A foundry machine needs a plate for its rating and serial data, readable after years of release agent, oil mist and wiping.

1. It lies on a flat painted steel face, on four M3 tapped holes at 146 x 113 mm. Button heads of 5.7 mm hold it.
2. The face ends 84 mm to the left of the pattern's centre. A second plate may be fitted with its centre 148 mm higher.
3. It carries no load. People reach past it, so it may not scratch.
4. 200 a year.

Wiping and release agent would wear a printed or painted sheet, so I use bare stainless, 0.8 mm thick: stiff enough to lie flat between screws 146 mm apart. It is cut by laser in one pass and needs no coating. The cut leaves sharp edges and burrs that would scratch a hand, so all edges, holes included, must be deburred and broken by about 0.2 mm before it is fitted; the model still has them sharp.

A blank plate would miss its purpose, so the rating and serial data are engraved in its front by laser, 0.1 mm deep, before it is deburred and fitted: wiping doesn't take off what is cut into the steel, and 0.7 mm is left under the letters. These are at least 3 mm high and lie within the middle 130 x 100 mm, clear of the screw heads. The serial number differs on each plate, so the model leaves the front plain and calls for the engraving in a comment.

The outline is 156 x 123, which is 5 mm outside the screw pattern all round. The 5.7 mm heads then sit wholly on the plate, with 2 mm to spare. It stays 6 mm inside the face's left edge and leaves 25 mm to a second plate of the same height above. The corners have a 4 mm radius so that they don't catch a sleeve. Holes of 3.4 mm take up the tolerance of the tapped pattern.

The model, in CadQuery:

```python
"""Nameplate."""

import cadquery as cq

CLEARANCE = {3: 3.4, 4: 4.5, 5: 5.5, 6: 6.6, 8: 9, 10: 11, 12: 13.5}
NAMEPLATE = (156, 123)
NAMEPLATE_HOLES = (146, 113)
NAMEPLATE_T = 0.8


plate = (
    cq.Workplane("XY")
    .box(*NAMEPLATE, NAMEPLATE_T, centered=(True, True, False))
    .edges("|Z")
    .fillet(4)
    .cut(
        cq.Workplane("XY")
        .rarray(*NAMEPLATE_HOLES, 2, 2)
        .circle(CLEARANCE[3] / 2)
        .extrude(NAMEPLATE_T)
    )
)
# Each machine's rating and serial data are laser-engraved 0.1 deep in the front (+Z), within the middle 130 x 100

result = plate
```
